A lab coating machine has long slots in its deck, through which solvent slurry can drip towards the electrics. Design the open trough that catches it under one slot. A plate let into its far end and a front plate at its near end are separate pieces, joined to it without gaps.

Lengths run inward from the outer face of the housing's end wall, heights up from the floor of the runner that carries the trough.
- Slot above: 10 mm wide, on the trough's centreline, from 78 to 988 mm.
- Runner: 20 mm wide inside, with sides 5 mm high.
- The trough slides out through an opening 22 mm wide, from -1.5 to 11.5 mm in height.
- A moving arm passes over it at 13 mm.
- The front plate sits against the near end at 0 mm. Its overflow starts at 7.5 mm.
- Hold at least 90 ml below the overflow.
- Contents: NMP slurry; washed after each spill.
- 120 a year.

The trough has to fill a low, narrow space and still hold 90 ml, so the walls must be thin. I use 1 mm stainless 304, which stands the solvent and the washing and can be welded tight to its end plates. It is laser-cut as one flat strip and bent twice into a channel, so there is no seam along the bottom.

Outside it is 19 mm wide, which leaves 0.5 mm a side in the runner and 1.5 mm a side in the wall opening. The sides are 10 mm high: 3 mm below the passing arm, and above the start of the overflow, so that a full trough spills at the front.

The length is 991 mm. With a 1 mm plate let into the far end, the inside still reaches 2 mm past the slot. The volume up to the overflow is 17 x 6.5 x 990 mm, or 109 ml.

CAD program (build123d, mm):

```python
"""Gutter. Catches what runs through a deck slot. It holds 109 ml up to the overflow, and is drawn out through the housing's end wall to be washed. Its near end lies at x = 0, and inward is -X"""

from build123d import *

UP = (0, 0, 1)
RIGHT = (1, 0, 0)
BACK = (0, 1, 0)
BASE_L = 1150
STROKE = 800
HOME_X = 477
RUNNER_L = 986
GUTTER_W = 19
GUTTER_H = 10
GUTTER_T = 1
RAIL_X = HOME_X - STROKE / 2
GUTTER_L = (BASE_L + RUNNER_L) / 2 - RAIL_X


def outline(corners):
    """A sketch through corners (u, v), or (u, v, radius) where they are rounded."""
    with BuildSketch(mode=Mode.PRIVATE) as sketch:
        Polygon(*[corner[:2] for corner in corners], align=None)
        for u, v, *radius in corners:
            if radius:
                fillet(sketch.vertices().sort_by_distance((u, v, 0))[0], radius[0])
    return sketch.sketch


def folded(path, t, radius=None):
    """The section of a bent sheet that lies to the left of path."""
    radius = radius or t
    points = [Vector(*p) for p in path]
    ways = [(b - a).normalized() for a, b in zip(points, points[1:])]
    near, far = [], []
    for point, before, after in zip(points, ways[:1] + ways, ways + ways[-1:]):
        other = point + Vector(-before.Y - after.Y, before.X + after.X) * (t / (1 + before.dot(after)))
        turn = before.cross(after).Z
        radii = ([], []) if abs(turn) < 1e-9 else ([radius + t], [radius])[:: 1 if turn > 0 else -1]
        near.append((point.X, point.Y, *radii[0]))
        far.append((other.X, other.Y, *radii[1]))
    return near + far[::-1]


def prism(axis, corners, start, end, mode=Mode.ADD):
    """Extrudes an outline along "X" (drawn in y, z), "Y" (in x, z) or "Z" (in x, y)."""
    plane, way = {"X": (Plane.YZ, RIGHT), "Y": (Plane.XZ, BACK), "Z": (Plane.XY, UP)}[axis]
    extrude(Pos(Vector(way) * start) * (plane * outline(corners)), end - start, dir=way, mode=mode)


def about(width, middle=0):
    return middle - width / 2, middle + width / 2


def gutter_section(width, height, middle=0):
    left, right = about(width, middle)
    return folded([(left, height), (left, 0), (right, 0), (right, height)], GUTTER_T)


with BuildPart() as gutter:
    prism("X", gutter_section(GUTTER_W, GUTTER_H), -GUTTER_L, 0)

result = gutter.part
```
